The elbow of a robot arm needs a last stop for a runaway. A steel dog on the upper arm sweeps round and hits a post standing in the lower arm. Design the post. Heights are from the plate it stands on.

1. The lower arm has a 26 mm bore up to 42 mm, then a 35 mm pocket up to its top at 48 mm.
2. The dog's underside passes at 49 mm, and the upper arm's at 54 mm. The post is 70 mm from the elbow's axis.
3. At first touch the dog's end is 9 mm from the post's axis, on either side.
4. The blow is 60 J, and must end within 7 mm.
5. The drive can lean on the post with 73 N m, and must leave it straight.
6. An M3 screw comes up through the plate on the axis. After a blow the post is lifted out upward.
7. 1,200 a year.

Only 5 mm of height is left for contact, too little for rubber or plastic, so the post itself has to give. I turn it from S355, which bends a long way before it cracks.

A 26 mm foot, 27 mm long, fills the bore. An 18 mm head, from 43 to 53 mm with a tapered underside, meets the dog at the set distance and clears the upper arm by 1 mm. Between them a 16 mm neck tapers from 14.5 to 11 mm, with 2 mm fillets. It is thicker below, where the lever is longer, so the bending spreads along it. The head stands in the wide pocket, 8.5 mm from its wall, but cannot use all of that, since it tips as the neck bends about a point near 33 mm. If it were 18 mm wide right down to 43 mm, it would strike too soon: at 21.5 degrees the dog has moved about 5.6 mm, and at 41.5 mm, just inside the mouth of the 26 mm bore, the head's side is 9 / cos 21.5 + 8.5 x tan 21.5 = 13 mm from the axis. The lower arm would then take the rest of the blow. So the head has its full width only from 48 mm up, 1 mm below the dog, and tapers from there down to the neck. That frees the whole 7 mm, which the dog reaches at 24.4 degrees: 9 - 9 x cos 24.4 + 15 x sin 24.4 = 7 mm. The taper's wide edge is then at 33 + 15 x cos 24.4 - 9 x sin 24.4 = 42.9 mm, still above the bore, and the taper passes the bore's mouth 12.8 mm from the axis, inside its 13 mm. The head's upper edge is 9 x cos 24.4 + 18.5 x sin 24.4 = 15.8 mm out, short of the pocket's wall at 17.5 mm. The neck keeps its shape, and so its strength.

The drive leans with 73 / 0.07 = 1.04 kN. The neck's root starts to yield near 345 x 299 / 23 = 4.5 kN (S355 over 16 mm thick has 345 MPa), so it stays straight. It bends fully near 345 x 508 / 23 = 7.6 kN, while 60 J over 6 mm needs 10 kN on average. Hardening must supply the rest, and a drop test has to prove it.

The foot is tapped M3.

The part in FreeCAD (millimetres):

```python
"""J2 stop pin. Stands on the under cover in a bore of the inner arm, and lifts out when its one screw is undone."""

import FreeCAD as App
import Part
from FreeCAD import Vector

THREAD_DEPTH = {3: 9, 4: 13, 5: 13, 6: 16}  # of blind holes
LEAD_IN = 0.5
LID_T = 3
J2_DOG_H = 5
STOP_HEAD = 18
STOP_HEAD_L = 10
STOP_TAPER = 5  # height of the head's tapered underside, which clears the bore's mouth as the neck bends
STOP_DOME = (10, 1.5)
STOP_FOOT, STOP_FOOT_PLAY, STOP_NECK, STOP_NECK_L, STOP_NECK_R = 26, 0.05, (14.5, 11), 16, 2
ARM_H = 51


def section(points):
    """The half section of a turned piece, from (diameter, z) corners; a third number chamfers that corner."""
    outline = []
    for before, (d, z, *edge), after in zip(points[-1:] + points[:-1], points, points[1:] + points[:1]):
        here = Vector(d / 2, 0, z)
        if edge:
            for other in (before, after):
                outline.append(here + (Vector(other[0] / 2, 0, other[1]) - here).normalize() * edge[0])
        else:
            outline.append(here)
    return outline


def turned(points):
    outline = section(points)
    half = Part.Face(Part.makePolygon(outline + outline[:1]))
    return half.revolve(Vector(0, 0, 0), Vector(0, 0, 1), 360)


STOP_PIN_L = ARM_H - LID_T + J2_DOG_H
STOP_NECK_Z = (STOP_PIN_L - STOP_HEAD_L - STOP_NECK_L, STOP_PIN_L - STOP_HEAD_L)
STOP_PIN_SECTION = [(0, 0), (STOP_FOOT - STOP_FOOT_PLAY, 0, 1), (STOP_FOOT - STOP_FOOT_PLAY, STOP_NECK_Z[0], LEAD_IN), *zip(STOP_NECK, STOP_NECK_Z),
    (STOP_HEAD, STOP_NECK_Z[1] + STOP_TAPER), (STOP_HEAD, STOP_PIN_L - STOP_DOME[1]), (STOP_DOME[0], STOP_PIN_L), (0, STOP_PIN_L)]

pin = turned(STOP_PIN_SECTION)
neck_ends = [e for e in pin.Edges if isinstance(e.Curve, Part.Circle) and round(2 * e.Curve.Radius, 2) in STOP_NECK]
pin = pin.makeFillet(STOP_NECK_R, neck_ends)
pin = pin.cut(Part.makeCylinder(3 / 2, THREAD_DEPTH[3]))

result = pin
Part.show(result)
```
